Connector end of a mains-powered controller. Places are (y, z) on the panel: y from the centreline, z from the case's underside.

- Fan, 60 mm square, screws on a 50 mm square: (−49, 35). Its air leaves through the +y side.
- M16 gland (−7, 40), pulled by a cable; M4 earth stud (−7, 21).
- Inlet body 28 × 30: (30, 44.5); M3 screws 40 apart at z 39.
- D-subs, 9 and 15 ways: (24, 13.9), (61.7, 13.9); screws 25 and 33.3 apart. Lamp, 3 mm: (3, 13.9).
- Sockets 10.5 and 13 wide at y 52.5 and 66, z 51 to 60.6; M3 ears at z 47.
- Covers: inner faces z 1 and 69, M3 screws at y ±78, 16 behind the panel's face.
- Frame: grooves centred on y ±83.2, from 35 to 39 behind that face, 2.4 wide at the bottom.

IP20. 1,500 a year.

One sheet can hold all of this: a cross of 1 mm DC01, laser cut, folded on four sides to one inner radius of 0.5 mm and zinc plated. The corners are left open as bend reliefs.

The panel is 168 mm wide. Its sides are 37 mm deep, which puts their edges 2 mm into the frame's grooves. The lips are 22 mm deep and lie under the covers. A 1 mm sheet would hold only two turns of M3, so the lips and the inlet's screw places have 4.2 mm holes for pressed-in nuts.

Fan air enters through 78 holes of 4 mm at a pitch of 5.2, and leaves by 14 slots of 3 × 30 mm at 4.5. The webs, 1.2 and 1.5 mm, are wider than the sheet is thick, and every vent is far narrower than the 12.5 mm of IP20.

Holes for the D-sub and ear screws are 3.8 mm, so sockets already fixed to their boards can find their place.

The part in build123d (millimetres):

```python
"""End housing. The brief's y and z are x and y here. The panel's outer face is z = 0; sides and lips point to -z."""

from math import radians, sin, sqrt, tan
from build123d import *

UP, DOWN = (Align.CENTER, Align.CENTER, Align.MIN), (Align.CENTER, Align.CENTER, Align.MAX)
BODY_H = 68
SHEET = 1
HEIGHT = BODY_H + 2 * SHEET
LIP_SCREWS = [(81, 78), (81, -78)]
M3_CLEAR = 3.4
CLINCH_D = 4.2
PANEL_X, PANEL_W, BEND_R = 97, 168, 0.5
SIDE_L, SIDE_GAP, RELIEF = 37, 0.5, 0.5
LIP_L, LIP_GAP = 22, 0.3
VENTS, VENT_PITCH, VENT_L, VENT_W, VENT_X = 14, 4.5, 30, 3, 78
FAN_AT = (-49, HEIGHT / 2)
FAN_SCREWS = 50
GRILLE_R = 27
GRILLE_D = 4
GRILLE_PITCH = 5.2
GLAND_AT = (-7, 40)
GLAND_D = 16
INLET_AT = (30, 44.5)
INLET_W = 28
INLET_H = 30
INLET_SCREWS = 40
INLET_DROP = 5.5
STUD_AT = (-7, 21)
STUD_D = 4
DSUB_Y = {9: 24, 15: 61.7}
DSUB_SCREWS = {9: 25, 15: 33.3}
DSUB_H = 12.6
DSUB_ROOM = 1.4  # for the mating plug's shell
LAMP_Y, LAMP_D = 3, 3
SOCKET_Y, SOCKET_W, SOCKET_H = {2: 52.5, 3: 66}, {2: 10.5, 3: 13}, 9.6
EAR_H = 8
PLAY, JACK_HOLE = 0.5, 3.8
BOARD_T = 1.6
SPACER_L = 5
PILLAR_L = 53
DRIVE_Z = SHEET + SPACER_L + BOARD_T  # the faces that carry the parts look at each other
POWER_Z = DRIVE_Z + PILLAR_L
PORT_Z = DRIVE_Z + DSUB_H / 2
FAN_HOLES = [(FAN_AT[0] + a * FAN_SCREWS / 2, FAN_AT[1] + b * FAN_SCREWS / 2) for a in (-1, 1) for b in (-1, 1)]
INLET_HOLES = [(INLET_AT[0] + s * INLET_SCREWS / 2, INLET_AT[1] - INLET_DROP) for s in (-1, 1)]
EAR_Z = SOCKET_H + EAR_H / 2
EAR_HOLES = [(y, POWER_Z - EAR_Z) for y in SOCKET_Y.values()]
JACK_HOLES = [(y + s * DSUB_SCREWS[n] / 2, PORT_Z) for n, y in DSUB_Y.items() for s in (-1, 1)]
MESH = [(GRILLE_PITCH * (i + j % 2 / 2), GRILLE_PITCH * j * sin(radians(60))) for j in range(-6, 7) for i in range(-6, 7)]
PANEL_HOLES = [  # diameter, places
    (GRILLE_D, [(FAN_AT[0] + u, FAN_AT[1] + v) for u, v in MESH if 10 < sqrt(u * u + v * v) < GRILLE_R]),
    (M3_CLEAR, FAN_HOLES), (LAMP_D + 2 * PLAY, [(LAMP_Y, PORT_Z)]), (JACK_HOLE, JACK_HOLES + EAR_HOLES), (CLINCH_D, INLET_HOLES),
    (STUD_D, [STUD_AT]), (GLAND_D + 0.2, [GLAND_AT]),
]
SOCKETS_FROM, SOCKETS_TO = SOCKET_Y[2] - SOCKET_W[2] / 2, SOCKET_Y[3] + SOCKET_W[3] / 2
PANEL_WINDOWS = [  # width, height, place
    (INLET_W + PLAY, INLET_H + PLAY, INLET_AT),
    (SOCKETS_TO - SOCKETS_FROM + 2 * PLAY, SOCKET_H + 2 * PLAY, ((SOCKETS_FROM + SOCKETS_TO) / 2, POWER_Z - SOCKET_H / 2)),
]


def dsub_corners(ways, grow=0):
    """Corners of a socket's D, with their radius; its flanks lean 10 degrees."""
    half, high = DSUB_SCREWS[ways] / 2 - 4.55 + grow, 3.95 + grow
    return [(a * (half + b * high * tan(radians(10))), b * high, 2.4 + grow) for a, b in ((1, -1), (1, 1), (-1, 1), (-1, -1))]


def dsub_shape(ways, grow=0):
    points = dsub_corners(ways, grow)
    with BuildSketch(mode=Mode.PRIVATE) as shape:
        Polygon(*[p[:2] for p in points], align=None)
        fillet(shape.vertices(), points[0][2])
    return shape.sketch


with BuildPart() as housing:
    for inset, mode in ((0, Mode.ADD), (SHEET, Mode.SUBTRACT)):
        with BuildPart(mode=mode) as pan:
            with Locations((0, HEIGHT / 2, -SIDE_L)):
                Box(PANEL_W - 2 * inset, BODY_H - 2 * inset, SIDE_L - inset, align=UP)
            fillet(pan.edges().group_by(Axis.Z)[-1], BEND_R + SHEET - inset)
    with Locations((0, HEIGHT / 2, -LIP_L)):
        Box(PANEL_W - 2 * SHEET, HEIGHT, SIDE_L, align=DOWN, mode=Mode.SUBTRACT)
    with Locations((0, HEIGHT / 2)):  # open corners with bend reliefs
        with GridLocations(PANEL_W, BODY_H, 2, 2):
            Box(*[2 * (SHEET + BEND_R + RELIEF)] * 3, mode=Mode.SUBTRACT)
            Box(2 * SHEET, 2 * SIDE_GAP, SIDE_L, align=DOWN, mode=Mode.SUBTRACT)
        with GridLocations(PANEL_W - 2 * SHEET - LIP_GAP, BODY_H, 2, 2):
            Box(LIP_GAP, 2 * SHEET, SIDE_L, align=DOWN, mode=Mode.SUBTRACT)
    with BuildSketch():
        for d, places in PANEL_HOLES:
            with Locations(places):
                Circle(d / 2)
        for w, h, at in PANEL_WINDOWS:
            with Locations(at):
                RectangleRounded(w, h, 0.5)
        for ways, y in DSUB_Y.items():
            add(Pos(y, PORT_Z) * dsub_shape(ways, DSUB_ROOM))
    extrude(amount=-SHEET, mode=Mode.SUBTRACT)
    with BuildSketch(Plane.YZ.offset(PANEL_W / 2)):
        with Locations((HEIGHT / 2, VENT_X - PANEL_X)), GridLocations(VENT_PITCH, 0, VENTS, 1):
            SlotOverall(VENT_L, VENT_W, rotation=90)
    extrude(amount=-SHEET, mode=Mode.SUBTRACT)
    with Locations(Plane.XZ), Locations([(y, x - PANEL_X) for x, y in LIP_SCREWS]):
        Hole(CLINCH_D / 2)

result = housing.part
```
